Grease from a robot joint's gear must not reach the motor behind it, and this part closes the ring between housing and spinning shaft. With z = 0 at the face where the gear's brim bolts down, the housing offers a recess 59 mm across and 2.6 deep behind that face, while the motor's windings begin 3.5 behind it. On the gear side there is room inside a flexing cup of 34.4 mm bore; the cup's thin diaphragm, between 34 and 57 mm diameter, warps as it runs and must not be touched, but the brim outside 57 is rigid. A 20 × 28 × 4 lip seal runs on the 20 mm shaft at up to 3,030 rpm, and 90 are needed a year.

There is no room for screws, so the gear's own brim holds the plate. Its rim is 58.94 across, and the outer 1 mm of it lies under the rigid brim with 0.2 play, bedded on sealant.

Between that lip and the centre the face is cut back to 1.0 below the brim, so the warping diaphragm runs free. The plate is still 1.6 thick there, and it carries only the seal's drag.

The seal sits in a 28 mm pocket, 4 deep, inside a boss that reaches into the gear's cup. The boss is 32.4 across, which leaves 1 mm to the cup and a 2.2 wall round the seal. This places the seal in length that the cup already occupies, so the joint grows no longer. Behind it the bore is 22: a shoulder for the seal, and 1 mm clear of the shaft.

It is turned from 6061, relief included.

The model, in CadQuery:

```python
"""Small seal plate."""

import cadquery as cq

SPIGOT_PLAY = 0.06
SEAL_RECESS, DIAPHRAGM_ROOM, LIP_PLAY = 2.6, 1, 0.2  # behind the flexspline's brim

race = 57
seal_d, seal_l = 28, 4
shaft_d = 20
seal_plate_d = race + 2
seal_boss = seal_d + 4.4

shaft, seal, boss, rim, low = shaft_d / 2 + 1, seal_d / 2, seal_boss / 2, (seal_plate_d - SPIGOT_PLAY) / 2, -seal_l
boss_chamfer, rim_chamfer = 0.4, 0.5

seal_plate_outline = [
    (shaft, 0),
    (seal, 0),
    (seal, low + boss_chamfer),
    (seal + boss_chamfer, low),
    (boss - boss_chamfer, low),
    (boss, low + boss_chamfer),
    (boss, LIP_PLAY),
    (rim, LIP_PLAY),
    (rim, SEAL_RECESS - rim_chamfer),
    (rim - rim_chamfer, SEAL_RECESS),
    (shaft, SEAL_RECESS),
]

diaphragm_room = cq.Workplane("XY").circle(race / 2).circle(boss).extrude(DIAPHRAGM_ROOM)

result = (
    cq.Workplane("XZ")
    .polyline(seal_plate_outline)
    .close()
    .revolve(360, (0, 0, 0), (0, 1, 0))
    .cut(diaphragm_room)
)
```
